This part closes the dry box of a small swimming robot. It is opened ashore, by thumb, to charge the battery.

All sizes are from the middle of the box's mouth, on the seat where the lid rests; y is toward the bow.
- A coaming of 38.2 x 88.2 mm, corners R7.1, stands 4 mm above the seat, its top outer edge bevelled by 0.4 mm. A 2 mm sponge cord lies round it, centred 2.05 mm up, on a groove floor of 36.2 x 86.2 mm. Squeeze it sideways by about 30%.
- The flange below is 42 mm wide, from y = -46 to 48.5, with stern corners of R8. At the bow its port corner is R1, and its starboard corner is clipped by 5 mm.
- A film hinge at the bow lets the lid open to 160°.
- At the stern a sprung leg, 1 mm thick, stands 0.2 mm behind the edge. Its eye is 6.8 mm wide and spans 0.6 mm below to 0.9 mm above the seat.
- Two 0.7 mm leads leave near the starboard bow, and air needs a vent; both fittings take 3 mm holes.
- Clear, light, shedding water. Two a year.

The seal bears on the inside of the skirt, so that face has to be true. Clear PETG sheet is vacuum formed over a raised tool, which touches exactly that side. The wall is 0.6 mm.

At the cord's height the skirt measures 39 x 89 mm inside. That leaves 1.4 mm from the groove's floor, a squeeze of 0.6 mm on a 2 mm cord. The skirt has 3° of draft to leave the tool, and still clears the coaming by about 0.3 mm at the side and 0.4 mm on top. The raised top sheds water.

A tongue 6 mm wide stands 1.3 mm out from the stern edge and enters the catch's eye with 0.4 mm to spare on each side. The stern corners are R4 over the flange's R8, so they overhang by some 1.7 mm and give the thumb an edge to lift.

Both 3 mm ports are drilled in the flat top, clear of the seal: the leads' at (12.5, 38.5) and the vent's at (0, 33).

CAD program (FreeCAD, mm):

```python
"""Box lid. The underside of its flange is at z = 0. Its skirt squeezes the seal sideways, and its raised top sheds water."""

import math

import FreeCAD as App
import Part
from FreeCAD import Vector

BOX_W = 42
BOX_Y = 5
BOX_STERN = 46
BOX_BOW = 48.5
PILOT_H, GROOVE_W, CAP_T = 0.8, 2.5, 0.7  # the flange's coaming, from the lid's seat up; its cap lies on the tub's rim
GROOVE_WALL = 0.9
GLUE_GAP = 0.2
LID_STERN_R, BOW_R, BOW_CLIP = 4, 1, 5  # the lid's stern corners overhang the flange, for the thumb
WALL, LID_WALL, LID_DRAFT, BEND_R, FOOT_R, TRIM = 0.5, 0.6, 3, 1, 0.5, 10
MOUTH_W, MOUTH_L, MOUTH_R = 33, 83, 4.5
LID_GAP = 0.4  # over the coaming
CORD_D, CORD_SQUEEZE = 2, 0.6  # the seal
TONGUE_W, TONGUE_L = 6, 1.3  # at the lid's stern
PORT_D = 3
LOOP_X = 12.5
LOOP_Y = 43.5
VENT_Y = 38
COAMING_H = PILOT_H + GROOVE_W + CAP_T
LID_SLOPE = math.tan(math.radians(LID_DRAFT))


def rounded_wire(corners, z=0):
    """A closed outline at height z. corners: x, y and radius of each corner, in order."""
    points = [Vector(x, y, z) for x, y, _ in corners]
    bends = []
    for i, (_, _, radius) in enumerate(corners):
        p = points[i]
        if radius == 0:
            bends.append((p, p, p))
            continue
        back = (points[i - 1] - p).normalize()
        ahead = (points[(i + 1) % len(points)] - p).normalize()
        half = back.getAngle(ahead) / 2
        reach = radius / math.tan(half)
        middle = (back + ahead).normalize() * (radius / math.sin(half) - radius)
        bends.append((p + back * reach, p + middle, p + ahead * reach))
    edges = []
    for i, (start, middle, end) in enumerate(bends):
        if corners[i][2] > 0:
            edges.append(Part.Arc(start, middle, end).toShape())
        edges.append(Part.LineSegment(end, bends[(i + 1) % len(bends)][0]).toShape())
    return Part.Wire(edges)


def lid_outline():
    x, tongue_x = BOX_W / 2, TONGUE_W / 2
    return Part.Face(rounded_wire([
        (-x, -BOX_STERN, LID_STERN_R),
        (-tongue_x, -BOX_STERN, 0),
        (-tongue_x, -BOX_STERN - TONGUE_L, TONGUE_L / 3),
        (tongue_x, -BOX_STERN - TONGUE_L, TONGUE_L / 3),
        (tongue_x, -BOX_STERN, 0),
        (x, -BOX_STERN, LID_STERN_R),
        (x, BOX_BOW - BOW_CLIP, 0),
        (x - BOW_CLIP, BOX_BOW, 0),
        (-x, BOX_BOW, BOW_R),
    ]))


def mouth(grow):
    """Width, length and corner radius of the tub's mouth, grown all round."""
    return MOUTH_W + 2 * grow, MOUTH_L + 2 * grow, MOUTH_R + grow


def rounded_rectangle(width, length, radius, z):
    x, y = width / 2, length / 2
    return rounded_wire([(-x, -y, radius), (x, -y, radius), (x, y, radius), (-x, y, radius)], z)


def drafted(width, length, radius, bottom, height, draft):
    """A round-cornered block that narrows upward from the height bottom."""
    inset = height * math.tan(math.radians(draft))
    return Part.makeLoft([
        rounded_rectangle(width, length, radius, bottom),
        rounded_rectangle(width - 2 * inset, length - 2 * inset, radius - inset, bottom + height),
    ], True, True)


LID_H = COAMING_H + LID_GAP
CORD_RISE = PILOT_H + GROOVE_W / 2
BORE_GROW = WALL + GLUE_GAP
GROOVE_GROW = BORE_GROW + GROOVE_WALL
SKIRT_GROW = GROOVE_GROW + CORD_D - CORD_SQUEEZE
LOOP_PORT, VENT_PORT = (Vector(x, y - BOX_Y, LID_H + LID_WALL / 2) for x, y in ((LOOP_X, LOOP_Y), (0, VENT_Y)))


def lid_side(skin):
    """One face of the formed lid, as a solid on a slab: the inside at skin 0, the outside at skin = LID_WALL."""
    slab_w, slab_l = BOX_W + 2 * TRIM, 2 * (BOX_BOW + TRIM)
    slab = Part.makeBox(slab_w, slab_l, TRIM, Vector(-slab_w / 2, -slab_l / 2, skin - TRIM))
    grow = SKIRT_GROW + CORD_RISE * LID_SLOPE + skin * (1 - LID_SLOPE)
    side = slab.fuse(drafted(*mouth(grow), skin, LID_H, LID_DRAFT)).removeSplitter()
    foot = [
        e for e in side.Edges
        if abs(e.CenterOfMass.z - skin) < 1e-4
        and abs(e.CenterOfMass.x) < BOX_W / 2
        and abs(e.CenterOfMass.y) < BOX_BOW
    ]
    side = side.makeFillet(FOOT_R + LID_WALL - skin, foot)
    bend = [e for e in side.Edges if abs(e.CenterOfMass.z - LID_H - skin) < 1e-4]
    return side.makeFillet(BEND_R + skin, bend)


lid = lid_outline().extrude(Vector(0, 0, LID_H + LID_WALL))
lid = lid.common(lid_side(LID_WALL))
lid = lid.cut(lid_side(0))
for port in (LOOP_PORT, VENT_PORT):
    lid = lid.cut(Part.makeCylinder(PORT_D / 2, 4 * LID_WALL, port - Vector(0, 0, 2 * LID_WALL)))

result = lid.removeSplitter()
Part.show(result)
```
